Background: a bicycle shed's rear wall is 1,288 mm wide and split in two; this is the left half seen from the doors. Datum: the wall's middle, the slab, and the wall's outer plane.

Requirements:
- Lie against three horizontal rails whose faces are 10.3 mm inward. ST4.2 tapping screws with 10 mm sealing washers sit at 0, 200, 400 and 600 to the left, at heights of 23.5, 880 and 1,506.
- Fit between the lower rail's ledge, 16 high, and the upper rail's, 1,515 high.
- Let the right half lap over it from outside at the middle.
- Tuck under a corner post that covers the outer plane from 615 outward, with an M4 bolt at 626, 768 high.
- Bear 250 Pa of wind. Don't count on the middle rail as a support: it hangs on the wall and spreads the push of parked bicycles.
- Shed rain for years.
- Suit 20,000 a year and a press bed of 1.7 by 0.75 m.

With the middle rail left out, the wall spans 1,483 mm between its screws. Ribs 10 mm deep at 100 pitch in 0.3 mm galvanised sheet give about 77 mm³ per rib, and 0.025 x 1,483² / 8 = 6,870 N·mm puts about 90 MPa in them. That is safe for mild steel. The sheet is cut, pressed, trimmed, pierced and painted.

Every screw station falls on a 20 mm land, so the heads pull flat metal onto the rails. The left edge ends on a crest, 641 from the middle and well under the corner post. The right edge runs 9 mm past the middle of the wall, so both halves share the land at 0 and its three screws.

The sheet runs from 17 to 1,514 high, clear of both ledges by about 1 mm, with square ends. It has thirteen holes of 5.5 mm: twelve for screws and one for the post's bolt.

The part in FreeCAD (millimetres):

```python
"""Back left sheet.

X runs to the right from the wall's middle, seen from the doors, and Z up from the slab.
Y runs outward from the rails' faces, which lie 10.3 inside the wall's outer plane.
"""

from math import cos, radians, tan

import FreeCAD as App
import Part
from FreeCAD import Vector

SKIN = 0.3
FRAME = 0.8  # the corner post's thickness
CLEAR = 5.5
PITCH, RIB, LAND = 100, 10, 20
FLUTE, FLUTE_DEEP, FLUTE_SIDE = 20, 1.2, 2
LAP = 9  # a wall sheet ends this far past the middle of its last land
LEDGE = RIB + SKIN
WALL_X, DEPTH = 644, 1890  # over the crests
REAR_END = 641
BASE_LEDGE = 16
BASE_SCREW_Z = 23.5
TOP_FACE = 42
TOP_SCREW = 51
CROSS_Z = 880  # rear cross rail
POST_SCREW = 19
STITCH_Z = 768
SLOPE, ROOF_Y, ROOF_Z = 4.3, 940, 1486
INNER_RADIUS = 1


def roof_z(y):
    return ROOF_Z + (y - ROOF_Y) * tan(radians(SLOPE))


REAR_TOP = roof_z(DEPTH)


def ribs(start, end):
    """The ribbed section between two edges."""
    points = []
    for land in range(-10 * PITCH, 10 * PITCH, PITCH):
        crest = land + PITCH / 2
        flute = [(crest - FLUTE / 2, RIB), (crest - FLUTE / 2 + FLUTE_SIDE, RIB - FLUTE_DEEP),
                 (crest + FLUTE / 2 - FLUTE_SIDE, RIB - FLUTE_DEEP), (crest + FLUTE / 2, RIB)]
        points += [(land - LAND / 2, 0), (land + LAND / 2, 0), (land + LAND / 2 + RIB, RIB),
                   *(flute if start + PITCH / 2 < crest < end - PITCH / 2 else []), (land + PITCH - LAND / 2 - RIB, RIB)]
    middle = [p for p in points if start < p[0] < end]
    return [(start, middle[0][1]), *middle, (end, middle[-1][1])]


def bends(points, t, radius):
    """The start, middle and end of the arc at each corner, on the section's face and on its other face."""
    near, far = [], []
    corners = [Vector(x, y, 0) for x, y in points]
    for a, b, c in zip(corners, corners[1:], corners[2:]):
        d1, d2 = (b - a).normalize(), (c - b).normalize()
        # the inner radius, or the outer at a turn to the left
        r = radius + (t if d1.cross(d2).z > 0 else 0)
        half = d1.getAngle(d2) / 2
        reach = r * tan(half)
        arc = [b - d1 * reach, b + (d2 - d1).normalize() * (r / cos(half) - r), b + d2 * reach]
        normals = [Vector(-d.y, d.x, 0).normalize() for d in (d1, d1 + d2, d2)]
        near.append(arc)
        far.append([p + n * t for p, n in zip(arc, normals)])
    return near, far


def chain(first, arcs, last):
    """The edges from one point to another by way of the arcs."""
    edges = []
    for a, middle, b in arcs:
        edges += [Part.LineSegment(first, a).toShape(), Part.Arc(a, middle, b).toShape()]
        first = b
    return [*edges, Part.LineSegment(first, last).toShape()]


def formed(points, t, start, end):
    """A length of strip, t thick, formed to a section with level edges."""
    near, far = bends(points, t, INNER_RADIUS)
    (x0, y0), (x1, y1) = points[0], points[-1]
    near_start, near_end = Vector(x0, y0, 0), Vector(x1, y1, 0)
    far_start, far_end = Vector(x0, y0 + t, 0), Vector(x1, y1 + t, 0)
    outline = Part.Wire([
        *chain(near_start, near, near_end),
        Part.LineSegment(near_end, far_end).toShape(),
        *chain(far_end, [arc[::-1] for arc in reversed(far)], far_start),
        Part.LineSegment(far_start, near_start).toShape(),
    ])
    strip = Part.Face(outline).extrude(Vector(0, 0, end - start))
    return strip.translated(Vector(0, 0, start))


REAR_LANDS = range(-600, 1, 2 * PITCH)
wall_screws = [(x, z) for z in (BASE_SCREW_Z, CROSS_Z, REAR_TOP - TOP_SCREW) for x in REAR_LANDS]
post_bolt = (POST_SCREW - WALL_X - FRAME, STITCH_Z)

holes = [
    Part.makeCylinder(CLEAR / 2, 4 * LEDGE, Vector(x, -2 * LEDGE, z), Vector(0, 1, 0))
    for x, z in [*wall_screws, post_bolt]
]

result = formed(ribs(-REAR_END, LAP), SKIN, BASE_LEDGE + 1, REAR_TOP - TOP_FACE - 1).cut(holes)
Part.show(result)
```
